A 350 kg robot arm needs a base for an 800 mm square floor plate with M20 threads at (±194, ±250) and (±224, ±198) mm; it carries the swing reducer on a level seat 205 mm up, where a 466 mm flange takes sixteen M16 screws on a 432 mm circle and a 404 mm pilot reaches 8 mm down. On the same axis a fixed cable tube with an 80 mm spigot and 130 mm flange stands at 180 mm height, while a swing stop at reducer-seat level on the +y side passes up to 88 kN into each of two 20 mm dowels, 11° each side of +y at 261 mm radius. A 260 by 150 mm connector plate, centred 84 mm up, closes the +y side with fittings reaching 65 mm inward; expect 23 kN m of static overturning, coolant, and 1,000 bases a year. The tube takes four M6 screws on a 108 mm circle, the plate four M6 at 238 by 130 mm, and the stop six M12, at 261 and 294 mm radius, on +y and 22° each side. Inside, a cable bracket hangs from two M6 screws at (44, 140) and (44, 210) mm, and an earth lug from one at (−70, 245) mm. An 8 mm gauge pin at (86, −264) mm marks the swing's zero, and spent grease leaves the reducer's well through an M6 port in its side.

The base must be stiff, hollow for cables and open at one side, so I make it a cast iron box. At 1,000 a year a pattern pays. It is cast upright on one core that forms the cavity, the reducer's well and the connector window.

Side walls are about 28 mm thick. The deck is 38 mm thick under the reducer's body, from 146 to 184 mm height, and 59 mm under its ring of screws, where the overturning moment enters. The corners are scalloped to leave room for a wrench over the floor bolts, which clamp pads 30 mm thick under their heads. It must be a short one, worked from the side, at (±194, 250) mm: there the stop's ends hang over the bolts, 175 mm above their heads' seats. With the arm over a corner, the worst bolt sees 23 kN m × √((194 / 351,000)² + (250 / 407,000)²) per mm = 19 kN.

A raised seat beside the collar carries the stop. Each dowel sits 28 mm deep, so its hole bears 88,000 / (20 × 28) = 157 MPa. Sole, top and connector face are milled. The window is 216 by 120 mm, which leaves a rim for the plate's screws and gasket.

CAD program (build123d, mm):

```python
"""Foot."""

import math
from functools import cache
from types import SimpleNamespace as Sizes
from build123d import *

RIGHT = (1, 0, 0)
FRONT = (0, 1, 0)
UP = (0, 0, 1)
DOWN = (0, 0, -1)
DRAFT, STOCK, PRINT, BLEND = 1.2, 3, 50, 5  # castings: degrees, machining stock, length of a core print, fillet
PITCH = {3: 0.5, 4: 0.7, 5: 0.8, 6: 1, 8: 1.25, 10: 1.5, 12: 1.75, 16: 2}
TAP_DRILL = {3: 2.5, 4: 3.3, 5: 4.2, 6: 5, 8: 6.8, 10: 8.5, 12: 10.2, 16: 14}
CLEAR = {3: 3.4, 4: 4.5, 5: 5.5, 6: 6.6, 8: 9, 10: 11, 12: 13.5, 16: 17.5, 20: 24}
DOWEL = {6: 16, 8: 20, 16: 40, 20: 50}  # ISO 2338, lengths
SPOT_FACE = Sizes(d=16, deep=2)  # a spot face's usual size, in a casting
EARTH_BOSS = Sizes(d=16, high=3)  # faced and left bare for a lug
ZERO_PIN = 8  # each axis is mastered by a gauge pin in two reamed holes that line up at its zero
DRILL_POINT, JIG_POINT, REAMING = 140, 118, 0.2
CLIP = Sizes(wide=15, band=1, liner=1.8, leg=8, screw=6)
TRUNK = 26
BLACK = "#0c0c10 paint"


def evenly(count, first=0):
    return [first + 360 * k / count for k in range(count)]


SWING_REDUCER = Sizes(
    name="Swing reducer", sold="hollow cycloidal reducer 4900 N m, 37.34 to 1", grams=125000, ratio=37.34, rated=4900, peak=12250,
    flange=466, body=404, race=380, carrier=380, length=127, case=14, flange_from=14, flange_to=119, recess=None,
    case_circle=432, case_angles=evenly(16), case_screw=16, sunk=52,
    circle=336, angles=[*range(35, 146, 22), *range(187, 221, 11), *range(288, 349, 12)], screw=16, tapped=True, dowel=16, dowels=(10,),
    sun=(130, -2, 123), sun_bore=[(84, -6, 123)], key=None, spline=None, through=True, shares=(34, 44, 16, 6), finish=BLACK)
FOOT_WIDE, FOOT_LONG, FOOT_HIGH, FOOT_WALL, FOOT_CEILING = 520, 604, 168, 26, 146
PAD_HIGH, PAD_CORNER = 32, 36
FOOT_QUARTER = [(258, 162, 10), (200, 162, 24), (138, 236, 24), (138, 300, 10)]  # one scalloped corner
FOOT_ROOM = [(230, 134, 14), (186, 134, 30), (112, 224, 30), (112, 272, 14)]
FLOOR_HOLES = [(194, 250), (224, 198)]
COLLAR_D, COLLAR_TOP, WELL_FLOOR = 470, 205, 184
NAME_PAD = (120, 30, -272, 4)  # wide, deep, y, high
DATUM_LUG = Sizes(x=208, wide=36, proud=5)  # the foot is set against these on the floor plate
CORNER_LUG = Sizes(x=234, y=132, wide=32, high=34)
SWING_ZERO = (86, -264)  # in the foot's top, for the swing's gauge pin
STOP_BLOCK = Sizes(radii=(237, 321), arc=41, plate=70, high=68, floor=24, track=(249, 305), gate=(268, 293), sill=30, corner=6.5,
                   rows=(261, 294), screws=(-22, 0, 22), screw=12, dowels=(-11, 11), dowel=20, position=0.02)
STOP_SEAT = 270
TUBE = Sizes(d=80, bore=70, low=160, seat=180, flange=130, thick=8, top=420, circle=108, screw=6, ring=172)
WINDOW = Sizes(wide=216, high=120, z=84, y=314)
GASKET = 2  # under the connector plate
PANEL = Sizes(wide=260, high=150, corner=8, screws=(238, 130), power=(-84, 0), signal=(-6, -24), air=(-6, 44), battery=(68, 0))  # right and down; the plugs are 57 wide over their levers


def facing(way, x=0, y=0, z=0):
    """A place whose z axis looks that way."""
    return Plane((x, y, z), x_dir=FRONT if way[0] else RIGHT, z_dir=way).location


def along(spot, distance, turn=0):
    return spot * Pos(0, 0, distance) * Rot(0, 0, turn)


def circle_of(spot, diameter, angles):
    return [spot * Rot(0, 0, a) * Pos(diameter / 2, 0) for a in angles]


def corners_of(spot, wide, high):
    return [spot * Pos(i * wide / 2, j * high / 2) for i in (-1, 1) for j in (-1, 1)]


def clip_high(d):
    return d / 2 + CLIP.liner + CLIP.band


FLOOR_SPOTS = [Pos(i * x, j * y, PAD_HIGH) for x, y in FLOOR_HOLES for i in (-1, 1) for j in (-1, 1)]
TUBE_SPOTS = circle_of(Pos(0, 0, TUBE.seat), TUBE.circle, evenly(4, 45))
PANEL_AT = facing(FRONT, y=WINDOW.y, z=WINDOW.z)
STOP_BLOCK_AT = Pos(0, 0, COLLAR_TOP)
BLOCK_SCREWS = [spot for radius in STOP_BLOCK.rows for spot in circle_of(Rot(0, 0, 90), 2 * radius, STOP_BLOCK.screws)]
BLOCK_DOWELS = circle_of(Rot(0, 0, 90), 2 * STOP_BLOCK.rows[0], STOP_BLOCK.dowels)
BRACKET_X = clip_high(TRUNK)
BASE_FEET = [facing(DOWN, BRACKET_X + 28, y, FOOT_CEILING) for y in (140, 210)]
FOOT_EARTH = facing(DOWN, -70, 245, FOOT_CEILING - EARTH_BOSS.high)
FOOT_PORT = Rot(0, 0, 40) * facing(RIGHT, COLLAR_D / 2 + 1, z=WELL_FLOOR + 6)  # spent grease leaves under the swing reducer
CUTS = []  # the machined features of what has been built


def note(kind, spots, d, depth=0, point=None, **sizes):
    CUTS.extend(Sizes(kind=kind, spot=spot, d=d, depth=depth, point=point, **sizes) for spot in spots)


def outline(points, plane=Plane.XY):
    """A sketch through corners (u, v, radius)."""
    with BuildSketch(plane) as sketch:
        Polygon(*[p[:2] for p in points], align=None)
        for u, v, radius in points:
            if radius:
                fillet(sketch.vertices().sort_by_distance((u, v, 0))[0], radius)
    return sketch.sketch


def oblong(u0, u1, v0, v1, radius=0, plane=Plane.XY):
    return outline([(u0, v0, radius), (u1, v0, radius), (u1, v1, radius), (u0, v1, radius)], plane)


def square(wide, radius=4):
    return oblong(-wide / 2, wide / 2, -wide / 2, wide / 2, radius)


def slab(sketch, plane, start, end, edge=0):
    """A flat sketch set on a plane and extruded from start to end, its two rims rounded."""
    with BuildPart() as body:
        extrude(sketch, amount=end - start, dir=UP)
        if edge:
            fillet(body.edges().filter_by(Plane.XY), edge)
    return plane.offset(start) * body.part


def drafted(sketch, plane, above, below=0, edge=0):
    """A flat sketch set on a parting plane and drawn out of it with draft."""
    with BuildPart() as body:
        for side, high in ((1, above), (-1, below)):
            if high:
                face = sketch.face() if sketch.face().normal_at().Z > 0 else -sketch.face()
                half = Solid.extrude_taper(face, (0, 0, high), DRAFT)
                if edge:
                    half = half.fillet(edge, half.edges().group_by(Axis.Z)[-1])
                add(half if side > 0 else half.mirror(Plane.XY))
    return plane * body.part


def barrel(spot, d, start, end, edge=0):
    """A cylinder on a place's z axis."""
    with BuildPart() as body:
        with Locations((0, 0, (start + end) / 2)):
            Cylinder(d / 2, end - start)
        if edge:
            fillet(body.edges().filter_by(GeomType.CIRCLE), edge)
    return spot * body.part


def tapered(spot, d, start, end, edge=0):
    """A round with draft on a place's z axis: it measures d at start, and its smaller end is rounded."""
    tip = d / 2 - abs(end - start) * math.tan(math.radians(DRAFT))
    with BuildPart() as body:
        revolve(outline([(0, start, 0), (d / 2, start, 0), (tip, end, edge), (0, end, 0)], Plane.XZ), axis=Axis.Z)
    return spot * body.part


def cut_round(spots, profile):
    """Cuts a revolved profile (radius, height) at each place."""
    with BuildPart() as tool:
        with BuildSketch(Plane.XZ):
            Polygon(*profile, align=None)
        revolve(axis=Axis.Z)
    add([spot * tool.part for spot in spots], mode=Mode.SUBTRACT)


def face_off(spots, d, stock=4 * STOCK):
    """Mills the stock off a round face."""
    note("face", spots, d)
    cut_round(spots, [(0, 0), (d / 2, 0), (d / 2, stock), (0, stock)])


def bore(spots, d, depth, lead=1, fit=True):
    """A flat-bottomed seat with a lead-in chamfer; a fit is H7."""
    note("bore", spots, d, depth, lead=lead, fit=fit)
    mouth = [(d / 2, -lead), (d / 2 + lead, 0)] if lead else [(d / 2, 0)]
    cut_round(spots, [(0, 0), (0, -depth), (d / 2, -depth), *mouth])


def drill(spots, d, depth, point=DRILL_POINT, ream=False):
    """A drilled hole, depth to its shoulder."""
    note("drill", spots, d - REAMING * ream, depth, point)
    note("ream", spots * ream, d, depth - 0.5, point)
    cut_round(spots, [(0, 0), (0, -depth - d / 2 / math.tan(math.radians(point / 2))), (d / 2, -depth), (d / 2, 0)])


def spot_face(seat, d=SPOT_FACE.d, deep=SPOT_FACE.deep):
    """A flat cutter takes the cast skin off, down to a head's seat."""
    drill([along(seat, deep)], d, deep, point=180)


def earth_boss(seat):
    """As cast, with its stock."""
    return tapered(seat, EARTH_BOSS.d, -EARTH_BOSS.high - 1, STOCK)


def tap(spots, d, depth, through=False, point=DRILL_POINT, fine=None):
    """A tapped hole, of coarse or of the fine pitch; a blind one is drilled three pitches deeper."""
    pitch, core = (fine, (d - fine) / 2) if fine else (PITCH[d], TAP_DRILL[d] / 2)
    floor, end = depth + (5 if through else 3) * pitch, depth + 2.5 * pitch * through
    note("drill", spots, 2 * core, floor, point)
    note("tap", spots, d, end, point, pitch=pitch)
    cut_round(spots, [(0, 0), (0, -floor - core / math.tan(math.radians(point / 2))), (core, -floor), (core, -end), (d / 2, -end), (d / 2, 0)])


def jig_tap(spots, d, depth, through=False):
    """A hole drilled and tapped in a jig, under the radial drill."""
    tap(spots, d, depth, through, point=JIG_POINT)


def grease_way(spots, depth):
    """A nipple's thread, and a drilled way on from it."""
    jig_tap(spots, 6, 10)
    drill(spots, 3.5, depth, point=JIG_POINT)


def zero_hole(spot, depth, point=DRILL_POINT):
    drill([spot], ZERO_PIN, depth, point, ream=True)


def blend(shape, radius=BLEND):
    """Adds a shape to a casting, with a fillet where the two meet."""
    add(shape)
    fillet(edges(Select.NEW), radius)


def cast(outside, rooms):
    add(outside)
    for room in rooms:
        add(room, mode=Mode.SUBTRACT)


def all_round(quarter):
    half = quarter + [(-x, y, r) for x, y, r in quarter[::-1]]
    return half + [(-x, -y, r) for x, y, r in half]


@cache
def foot_outside():
    floor = Plane.XY.offset(-STOCK)
    wide, deep, y, high = NAME_PAD
    with BuildPart() as foot:
        add(drafted(oblong(-FOOT_WIDE / 2, FOOT_WIDE / 2, -FOOT_LONG / 2, FOOT_LONG / 2, PAD_CORNER), floor, PAD_HIGH + STOCK))
        blend(drafted(outline(all_round(FOOT_QUARTER)), floor, FOOT_HIGH + STOCK, edge=4))
        with BuildSketch(Plane.XY.offset(FOOT_HIGH)):
            Circle(COLLAR_D / 2 + 1)
        extrude(amount=COLLAR_TOP + STOCK - FOOT_HIGH, taper=DRAFT)
        fillet([e for e in foot.edges().filter_by(GeomType.CIRCLE) if abs(e.radius - COLLAR_D / 2 - 1) < 0.01], 5)
        add(drafted(oblong(-wide / 2, wide / 2, y - deep / 2, y + deep / 2, 4), Plane.XY.offset(FOOT_HIGH), high))
        for lug in corners_of(Pos(), 2 * DATUM_LUG.x, FOOT_LONG + 2 * DATUM_LUG.proud - DATUM_LUG.wide):
            add(lug * drafted(square(DATUM_LUG.wide), floor, PAD_HIGH + STOCK))
        add(drafted(square(CORNER_LUG.wide), Plane((CORNER_LUG.x, CORNER_LUG.y, FOOT_HIGH)), CORNER_LUG.high))
        add(drafted(oblong(-STOP_SEAT / 2, STOP_SEAT / 2, COLLAR_D / 2 - 60, WINDOW.y - 4, 4), floor, COLLAR_TOP + 2 * STOCK))
        add(slab(oblong(-PANEL.wide / 2, PANEL.wide / 2, -PANEL.high / 2, PANEL.high / 2, PANEL.corner), Plane(PANEL_AT), -FOOT_WALL, STOCK - GASKET))
    return foot.part


@cache
def foot_rooms():
    with BuildPart() as room:
        add(drafted(outline(all_round(FOOT_ROOM)), Plane.XY.offset(-STOCK), FOOT_CEILING + STOCK, PRINT, edge=8))
        add(barrel(Pos(), TUBE.d - 2 * STOCK, 0, COLLAR_TOP))
        add(barrel(Pos(), SWING_REDUCER.body - 2 * STOCK, WELL_FLOOR, COLLAR_TOP + PRINT, edge=6))
        add(slab(oblong(-WINDOW.wide / 2, WINDOW.wide / 2, -WINDOW.high / 2, WINDOW.high / 2, PANEL.corner), Plane(PANEL_AT), -2 * FOOT_WALL, PRINT))
        add(earth_boss(FOOT_EARTH), mode=Mode.SUBTRACT)
    return [room.part]


r, top = SWING_REDUCER, Pos(0, 0, COLLAR_TOP)
with BuildPart() as foot:
    cast(foot_outside(), foot_rooms())
    split(bisect_by=Plane.XY)  # the sole
    drill(FLOOR_SPOTS, CLEAR[20], PAD_HIGH + STOCK + 1, point=JIG_POINT)
    bore(FLOOR_SPOTS, 40, 2, lead=0, fit=False)
    face_off([top], COLLAR_D + 6)
    split(bisect_by=Plane(top), keep=Keep.BOTTOM)  # the stop block's seat
    tap([STOP_BLOCK_AT * s for s in BLOCK_SCREWS], STOP_BLOCK.screw, 27)
    drill([STOP_BLOCK_AT * s for s in BLOCK_DOWELS], STOP_BLOCK.dowel, DOWEL[STOP_BLOCK.dowel] - STOP_BLOCK.floor + 3, ream=True)
    split(bisect_by=Plane(along(PANEL_AT, -GASKET)), keep=Keep.BOTTOM)  # the gasket's face
    zero_hole(Pos(*SWING_ZERO, FOOT_HIGH), 14)
    bore([top], r.body, r.length - r.flange_to + 1)
    bore([Pos(0, 0, WELL_FLOOR)], TUBE.flange + 4, WELL_FLOOR - TUBE.seat, lead=0, fit=False)
    bore([Pos(0, 0, TUBE.seat)], TUBE.d, TUBE.seat - FOOT_CEILING + 1)
    tap(circle_of(top, r.case_circle, r.case_angles), r.case_screw, 32)
    tap(TUBE_SPOTS, TUBE.screw, 14)
    tap(corners_of(along(PANEL_AT, -GASKET), *PANEL.screws), 6, 14)
    jig_tap([along(FOOT_EARTH, STOCK)], 6, 12 + STOCK)
    spot_face(FOOT_EARTH, EARTH_BOSS.d + 4, STOCK)
    jig_tap(BASE_FEET, 6, 12)
    grease_way([FOOT_PORT], (COLLAR_D - r.body) / 2 + 2 * STOCK)

result = foot.part
```
